A small two-pole synchronous motor needs a stator core, stacked 34 mm high from equal sheets. Datum: the rotor's axis; y runs along the core.

- The magnet is 20 mm across. It turns in a plastic pocket up to 24.5 mm across, which the poles must clear.
- Two wound bobbins slide on from the pole end. Their windows are 12.2 mm wide, on axes at x ±14.5, and they lie from y −41 to y −14.
- Two 3 mm dowels at (±17.5, 6.5) locate the stack.
- The case tapers, and at the stack's top it leaves x ±30 and y −56 to 28.
- The coils have 2,700 turns in series on 230 V, 50 Hz.
- The magnet must never come to rest where the coils give it no torque.
- 2,040,000 sheets a year.

Bobbins that slide on from the pole end ask for a U with straight legs, so the pole arcs are cut into the legs and no shoes stand out.

The peak flux is 230 / (4.44 × 50 × 2,700) = 0.38 mWb. Through a leg 12 mm wide and 34 mm high that is 0.94 T, which electrical steel carries without saturating. The yoke is 12 mm as well. The sheet is 0.5 mm M400-50A with bonding varnish, blanked one a stroke.

The arcs are 25.6 mm across. One is shifted 0.4 mm along the leg and the other 0.4 mm back, so the magnet settles askew to the coils' field and can start. The clearance to the pocket is smallest at the ends of the arcs, 0.25 mm, so the dowels matter. Their holes are 3.2 mm, which lets the stack shift 0.1 mm and still leaves 0.15 mm. Arcs of 25.2 mm would clear the pocket by only 0.06 mm, less than that shift, and the poles could press on it. The whole blank is 41 × 64.5 mm.

The part in build123d (millimetres):

```python
"""Stator lamination."""

from functools import cache
from build123d import *

SHEET_T = 0.5
DOWEL_X = 17.5
DOWEL_Y = 6.5
DOWEL_HOLE = 3.2
LEG_W, LEG_GAP, POLE_TIP, YOKE_Y = 12, 17, 11, -41.5
POLE_D, POLE_SHIFT = 25.6, 0.4  # the two pole arcs are set off against each other, so the rotor starts; their ends clear its pocket by 0.25


def symmetric(points):
    """The right half of an outline, closed by its mirror image."""
    return [*points, *[(-x, y) for x, y in reversed(points)]]


@cache
def lamination_outline():
    half = LEG_GAP / 2 + LEG_W
    with BuildSketch() as outline:
        Polygon(*symmetric([(LEG_GAP / 2, YOKE_Y), (LEG_GAP / 2, POLE_TIP), (half, POLE_TIP), (half, YOKE_Y - LEG_W)])[::-1], align=None)
        fillet(outline.vertices().group_by(Axis.Y)[0], 4)
        for side in (-1, 1):
            with Locations((0, side * POLE_SHIFT)):
                add(Face(Wire([Edge.make_three_point_arc((0, -POLE_D / 2), (side * POLE_D / 2, 0), (0, POLE_D / 2)), Edge.make_line((0, POLE_D / 2), (0, -POLE_D / 2))])), mode=Mode.SUBTRACT)
        fillet([v for v in outline.vertices() if abs(v.X) < LEG_GAP / 2 + 1 or v.Y > 0], 0.4)
        with Locations((-DOWEL_X, DOWEL_Y), (DOWEL_X, DOWEL_Y)):
            Circle(DOWEL_HOLE / 2, mode=Mode.SUBTRACT)
    return outline.face()


with BuildPart() as lamination:
    extrude(lamination_outline(), SHEET_T, dir=(0, 0, 1))

result = lamination.part
```
